- This loose plate is the moving part of a non-return valve in a water pump.
- It closes a 10 mm bore. The flat seat around the bore extends to 13.2 mm diameter.
- Four legs, 3 mm wide, surround it, with 14.1 to 14.4 mm diameter between them.
- A post above stops it after 2.5 mm of lift. A spring of 8 mm outside diameter presses on its top with 2 to 3.5 N.
- When shut it holds 200 bar from above, with almost none below.
- It opens and shuts up to 25 times a second, in tap water.
- 36,000 a year.

The plate has to stay flat under 20 MPa while spanning a 10 mm hole, and to survive constant hammering. I use stainless 420, stamped, hardened and ground on both faces.

At 1.3 mm thick, treated as a plate resting on the bore's edge, its bending stress is 1.24 × 20 × (5 / 1.3)² = 370 MPa. Hardened 420 carries that repeatedly. At 0.8 mm the figure would be about 970 MPa.

The diameter is 13.2 mm, equal to the seat's land. The legs let the plate drift by up to about 0.7 mm, towards a gap between two of them, and even then it overlaps the bore by 0.9 mm.

It is a plain disc with no hole or guide stem. Either face can go down, so it can't be fitted the wrong way up, and grinding both faces is one simple operation.

CAD program (CadQuery, mm):

```python
"""Valve disc."""

import cadquery as cq

DISC_D = 13.2
DISC_T = 1.3

result = cq.Workplane("XY").circle(DISC_D / 2).extrude(DISC_T)
```
